- A ball bearing in a small gearhead is filled through a hole in its outer ring. This part closes the hole and completes the track. One per gearhead, 1,500 a year.
- Radii are from the bearing's axis, in mm.
- Balls: 1.5 across, centres at 6.5. The track's section is a pointed arch of 0.8 radii that touches each ball at 45 degrees.
- Hole: 2.75 bore down to a flat ledge at 7.7. Below it, a slot 2.1 along the axis by 1.55, corners 0.5, centred 0.1 toward the output.
- A flat-ended screw bears on the part at 8.5, with about 170 N.
- Beside the track the outer ring's bore has a radius of 6.7; the part must not stand inside it.
- The balls must pass without a bump. Greased for life.

A plug that stood proud of the track would take a blow from each loaded ball, so it should guide the balls and carry none of them. Its groove has the track's own section but lies 0.02 mm further out. The shank has 0.01 mm of play in the slot, so it can't shift far enough to close that gap.

The round head, 2.65 mm across and 0.8 mm thick, takes the screw's force to the ledge. It bears on about 1.8 mm2 outside the slot's chamfered rim, so 170 N gives some 95 MPa, which is light for steel. The oblong shank, 2.09 x 1.54 mm, keys the groove in line with the track, and its 0.1 mm offset stops it going in backwards. It ends at 6.8 mm radius, 0.1 mm short of the bore.

It is turned from 100Cr6, the shank and groove are milled, and it is hardened before the shank and the head's underside are ground to fit. The underside sets how far out the groove lies, so it is ground last, until the groove is 0.02 mm behind the track.

No grinding wheel leaves a sharp corner between shank and head. With 0.005 mm of play a side, a radius of only 0.05 mm there would hold the head about 0.03 mm off the ledge if the slot's rim were sharp. So the outer ring's designer is asked for a 0.1 mm chamfer on that rim, and the plug can't seat without it. The plug's corner may have a radius of 0.08 mm at most, which clears the chamfer, and is drawn at that limit.

The model, in build123d:

```python
"""Loading plug. Guides the balls across the slot, which keys it; the screw clamps its head. Origin: its back; X lies along the gear's axis."""

from math import sqrt
from build123d import *

FINE_EDGE = 0.1
BALL_D = 1.5
BALL_CIRCLE = 13
RACE_R = 0.8  # each flank of the pointed arch touches the ball at 45 degrees
RACE_OFFSET = (RACE_R - BALL_D / 2) / sqrt(2)
LOAD_SCREW_D, LOAD_SCREW_R = 3, 9.9
LOAD_SCREW_L, LOAD_PITCH = 1.4, 0.25  # four turns of a fine thread in the thin wall
LOAD_CORE = LOAD_SCREW_D - LOAD_PITCH
SLOT_L = 2.1
SLOT_W = BALL_D + 0.05
SLOT_OFFSET = 0.1  # toward the output, so that the plug goes in one way only
PLUG_BACK_R = LOAD_SCREW_R - LOAD_SCREW_L
PLUG_HEAD_D, PLUG_HEAD_L, PLUG_L = LOAD_CORE - 0.1, 0.8, 1.7
PLUG_PLAY, PLUG_CORNER = 0.01, 0.6  # the shank is ground to suit its slot
PLUG_ROOT_R = 0.08  # the most that grinding may leave under the head; a 0.1 chamfer on the slot's rim clears it
PLUG_RELIEF = 0.02  # its groove lies behind the raceway by more than that play can shift it, so the balls pass it unloaded


def raceway(x, z):
    """The ball track's section about (x, z): four arcs that make two pointed arches."""
    with BuildSketch(Plane.XZ) as track:
        with Locations((x, z)):
            Rectangle(2 * RACE_R, 2 * RACE_R)
        for across in (-1, 1):
            for along in (-1, 1):
                with Locations((x + across * RACE_OFFSET, z + along * RACE_OFFSET)):
                    Circle(RACE_R, mode=Mode.INTERSECT)
    return track.sketch


with BuildPart() as plug:
    with BuildSketch():
        Circle(PLUG_HEAD_D / 2)
    extrude(amount=-PLUG_HEAD_L)
    with BuildSketch(Plane.XY.offset(-PLUG_HEAD_L)):
        with Locations((SLOT_OFFSET, 0)):
            RectangleRounded(SLOT_L - PLUG_PLAY, SLOT_W - PLUG_PLAY, PLUG_CORNER)
    extrude(amount=PLUG_HEAD_L - PLUG_L)
    underside = plug.faces().filter_by(Axis.Z).sort_by(Axis.Z)[1]
    fillet(underside.inner_wires()[0].edges(), PLUG_ROOT_R)
    chamfer(plug.faces().sort_by(Axis.Z)[0].edges(), FINE_EDGE)
    revolve(raceway(0, BALL_CIRCLE / 2 + PLUG_RELIEF - PLUG_BACK_R), Axis((0, 0, -PLUG_BACK_R), (1, 0, 0)), mode=Mode.SUBTRACT)

result = plug.part
```
